Wanted: a replacement suction cup for a small pick point on a robot gripper. It pushes by hand, wetted with alcohol, over a hollow metal barb. From the barb's shoulder, which is the datum, a neck 3 mm in diameter runs for 2 mm, then a head 5 mm in diameter, coned at its tip, for 1.5 mm. The shoulder is 8 mm across; the cup may not overhang it, nor stand more than 7 mm above it.

The cup lifts 10 g at 0.6 bar of vacuum with a safety factor of 4, from flat faces as small as 5 mm across, and must stay on the barb at 0.9 bar. Thin work must not be drawn into the air hole. Work can be at 100 °C, and pale parts must stay unmarked. 50,000 a year.

Four times 10 g is 0.39 N, or 6.5 mm² at 0.6 bar. The sealing band runs from a 4.5 mm lip, which fits the 5 mm face, in to 3.1 mm; that inner circle alone gives 7.5 mm² and 0.45 N.

Clear silicone stands the heat and carries no pigment to leave marks. Compression moulding suits it, since the soft cup can be stripped off the pin that forms its undercut socket.

The socket is a tenth smaller than the barb: a 2.7 mm throat, which grips behind the head, and a 4.5 mm chamber, with a flared mouth to guide the head in. A 7 mm body leaves 1.25 mm of rubber round the chamber. Above it a cone narrows to a 3.5 mm waist, so the 0.15 mm rim stands free to bend. The cup is 6 mm high.

Four pips, 0.2 mm high, surround the 1.2 mm hole. They hold thin work off it and let air pass between them.

The model, in CadQuery:

```python
"""Small cup."""

import cadquery as cq

NECK_L = 2
LEDGE_R = 0.2  # rounds the chamber's lower corner, so that no tear starts there
SOCKET_FIT = 0.9  # socket to barb, across: the stretch seals the cup and keeps it from turning
MOUTH_CHAMFER = 0.9  # lead-in that centres the cup on the barb's cone
CHAMBER_R = 0.8
BASE_R = 0.3
SMALL_LIP_D = 4.5
SMALL_BODY_D = 7
SMALL_H = 6
SMALL_HOLE_D = 1.2
SMALL_RIM_T = 0.15
SMALL_BODY_H = 3.5
SHOULDER_R = 0.5
WAIST_D = 3.5
WAIST_Z = 5.1
WAIST_L = 0.3
WAIST_R = 0.4
WAIST_BLEND_R = 0.25
SMALL_FACE_DEPTH = 0.5
SMALL_BAND_D = 3.1
SMALL_BAND_DROP = 0.2
SMALL_FLOOR_D = 2.7
PIP_D = 0.6
PIP_H = 0.2
PIP_R = 0.15
PIP_CIRCLE_D = 1.9
PIPS = 4
SMALL_NECK_D = 3
SMALL_HEAD_D = 5
SMALL_HEAD_L = 1.5


def corner(r, z):
    """The corner of a half section at radius r and height z."""
    return cq.selectors.NearestToPointSelector((r, z, 0))


def socket_section(neck_d, head_d, head_l):
    """Half section of a cup's socket: flared mouth, throat and chamber for the barb's head."""
    throat, chamber, roof = neck_d * SOCKET_FIT / 2, head_d * SOCKET_FIT / 2, NECK_L + head_l
    return (
        cq.Sketch()
        .polygon([(0, 0), (throat + MOUTH_CHAMFER, 0), (throat, MOUTH_CHAMFER), (throat, NECK_L),
                  (chamber, NECK_L), (chamber, roof), (0, roof), (0, 0)])
        .vertices(corner(chamber, roof)).fillet(CHAMBER_R).reset()
        .vertices(corner(chamber, NECK_L)).fillet(LEDGE_R).reset()
    )


floor_z = SMALL_H - SMALL_FACE_DEPTH

# Body, conical shoulder, waist, lip and face
section = (
    cq.Sketch()
    .polygon([(SMALL_HOLE_D / 2, 0), (SMALL_BODY_D / 2, 0), (SMALL_BODY_D / 2, SMALL_BODY_H),
              (WAIST_D / 2, WAIST_Z), (WAIST_D / 2, WAIST_Z + WAIST_L),
              (SMALL_LIP_D / 2, SMALL_H - SMALL_RIM_T), (SMALL_LIP_D / 2, SMALL_H),
              (SMALL_BAND_D / 2, SMALL_H - SMALL_BAND_DROP), (SMALL_FLOOR_D / 2, floor_z),
              (SMALL_HOLE_D / 2, floor_z), (SMALL_HOLE_D / 2, 0)])
    .vertices(corner(WAIST_D / 2, WAIST_Z + WAIST_L)).fillet(WAIST_R).reset()
    .vertices(corner(WAIST_D / 2, WAIST_Z)).fillet(WAIST_BLEND_R).reset()
    .vertices(corner(SMALL_BODY_D / 2, SMALL_BODY_H)).fillet(SHOULDER_R).reset()
    .vertices(corner(SMALL_BODY_D / 2, 0)).fillet(BASE_R).reset()
)
body = cq.Workplane("XZ").placeSketch(section).revolve(360, (0, 0, 0), (0, 1, 0))

# Pips keep the work off the hole
pips = (
    cq.Workplane("XY")
    .workplane(offset=floor_z)
    .polarArray(PIP_CIRCLE_D / 2, 0, 360, PIPS)
    .circle(PIP_D / 2)
    .extrude(PIP_H)
    .faces(">Z")
    .edges()
    .fillet(PIP_R)
)

# Socket
socket = (
    cq.Workplane("XZ")
    .placeSketch(socket_section(SMALL_NECK_D, SMALL_HEAD_D, SMALL_HEAD_L))
    .revolve(360, (0, 0, 0), (0, 1, 0))
)

result = body.union(pips).cut(socket)
```
